Design the back half of a skin electrode's housing. It is slid down last, over a finished board, and its seam must keep sweat out.

Z counts from the skin face, X is the long axis, origin in the middle.

- The case ends at Z 6.3: 29 × 18 mm outside with 4 mm corners, 26.4 × 15.4 mm inside.
- The board's top is at Z 3.3. It is 14 mm wide and must not lift.
- A gain dial of 6 mm diameter at X 6 ends at Z 9.9 and is turned by screwdriver. Its 7.2 mm flange tops out at Z 7.45, and an O-ring of 6 × 1 mm on the dial must keep sweat out.
- The lead leaves at X −10 through a grommet with a 2.4 × 4.6 mm neck for a 1.3 mm wall.
- A rubber stub at each end has a 2.4 mm neck at the seam, and a root 2.3 mm wide that rises to Z 10, up to 2.2 mm inboard. A round flange of 3.5 mm, from 1.4 to 2.3 mm inboard, holds it behind the wall.
- 2,000 a year.

Since the lid comes down over parts already in place, every opening must run along Z. That also suits a plain two-part injection mould, which 2,000 a year justify. ABS takes the glue that seals the seam.

The back lies at Z 10, level with the stubs' roots and just over the dial. Walls are 1.3 mm, as the grommet's neck wants, and the back edge is bevelled by 1.5 mm. At each end a 2.4 mm slot, open from seam to back, slides over the stub's root. Left dry, these slots would let sweat in: up to 0.05 mm stays open on each side of the root and about 0.07 mm at its inner end, and nothing squeezes the rubber. So once the lid is down, a thin cyanoacrylate made for rubber is run round each neck and root. It creeps into gaps this narrow and closes them, and is given sparingly through a needle, so that none runs down to the board.

Round the dial's 6.4 mm opening a boss hangs 1.6 mm below the ceiling, with a 7.6 mm bore. Between bore and dial 0.8 mm is left for the 1 mm O-ring, a squeeze of one fifth, and the flange fits inside the bore.

Two ribs at Y ±6.8 reach down to Z 3.4, 0.1 mm above the board's edges, and hold it there. Their outer sides run about 0.1 mm inside the case's walls, so they centre the lid across its width while the glue sets.

The part in build123d (millimetres):

```python
"""Electrode lid."""

import math
from build123d import *

END_PLAY = 0.1
LOOSE = 0.2
LEAD_IN = 0.3
DRAFT = 1.5
RELIEF_H = 2.4
ELECTRODE_L, ELECTRODE_W, ELECTRODE_H, ELECTRODE_R, ELECTRODE_EDGE, ELECTRODE_WALL, SEAM_Z = 29, 18, 10, 4, 1.4, 1.3, 6.3
LID_BEVEL, LID_BEVEL_INSIDE = 1.5, 0.6
AMP_T = 0.8
AMP_Z = 2.5
DIAL_X = 6
DIAL_D = 6
SEAL_BORE = 7.6
SEAL_BOSS_D = 9.4
SEAL_BOSS_H = 1.6
EXIT_W, AMP_PADS_X, LID_RIB, LID_RIB_PITCH = 4.6, -10, (1.2, 1.6), 13.6  # ribs
STUB_NECK_D = 2.4
STUB_FLANGE_T = 0.9
STUB_ROOT = ELECTRODE_WALL + END_PLAY + STUB_FLANGE_T  # its root rises through a slot to the lid's back
MIN_Z = (Align.CENTER, Align.CENTER, Align.MIN)


def electrode_half(end_z, wall=0):
    """The outside of the half from the seam to end_z, or with a wall the room inside it."""
    depth = end_z - SEAM_Z
    with BuildPart() as body:
        with BuildSketch(Plane.XY.offset(SEAM_Z)):
            RectangleRounded(ELECTRODE_L - 2 * wall, ELECTRODE_W - 2 * wall, ELECTRODE_R - wall)
        extrude(amount=depth - math.copysign(wall, depth), taper=DRAFT)
        if depth > 0:
            chamfer(body.edges().group_by(Axis.Z)[-1], LID_BEVEL_INSIDE if wall else LID_BEVEL)
        else:
            fillet(body.edges().group_by(Axis.Z)[0], max(ELECTRODE_EDGE - wall, 0.4))
    return body.part


def electrode_shell(end_z):
    with BuildPart() as shell:
        add(electrode_half(end_z))
        add(electrode_half(end_z, ELECTRODE_WALL), mode=Mode.SUBTRACT)
        with Locations((0, 0, SEAM_Z)):  # seats of the stubs
            Cylinder(STUB_NECK_D / 2, 2 * ELECTRODE_L, rotation=(0, 90, 0), mode=Mode.SUBTRACT)
    return shell.part


with BuildPart() as lid:
    add(electrode_shell(ELECTRODE_H))
    with BuildSketch(Plane.XY.offset(ELECTRODE_H)):
        with Locations((DIAL_X, 0)):
            Circle((DIAL_D + 2 * LOOSE) / 2)
        with Locations((AMP_PADS_X, 0)):
            RectangleRounded(RELIEF_H, EXIT_W, 0.4)
    extrude(amount=-ELECTRODE_WALL, mode=Mode.SUBTRACT)
    with BuildSketch(Plane.XY.offset(SEAM_Z)), GridLocations(ELECTRODE_L, 0, 2, 1):  # slots for the stubs' roots, sealed with thin cyanoacrylate once the lid is down
        Rectangle(2 * STUB_ROOT, STUB_NECK_D)
    extrude(amount=ELECTRODE_H - SEAM_Z, taper=0.6, mode=Mode.SUBTRACT)
    ceiling = Plane.XY.offset(ELECTRODE_H - ELECTRODE_WALL)
    with BuildSketch(ceiling), Locations((DIAL_X, 0)):  # seat of the dial's seal
        Circle(SEAL_BOSS_D / 2)
        Circle(SEAL_BORE / 2, mode=Mode.SUBTRACT)
    boss = extrude(amount=-SEAL_BOSS_H)
    chamfer(boss.edges().filter_by(GeomType.CIRCLE).group_by(Axis.Z)[0].sort_by(SortBy.RADIUS)[0], LEAD_IN)
    with BuildSketch(ceiling), GridLocations(0, LID_RIB_PITCH, 1, 2):  # centre the lid in the case and hold the board down
        Rectangle(*LID_RIB)
    extrude(amount=AMP_Z + AMP_T + END_PLAY - ceiling.origin.Z, taper=0.6)
    with Locations((0, 0, SEAM_Z)), GridLocations(0, ELECTRODE_W - 2 * ELECTRODE_WALL, 1, 2):
        Box(LID_RIB[0] - LOOSE, 1, ceiling.origin.Z - SEAM_Z, align=MIN_Z)

result = lid.part
```
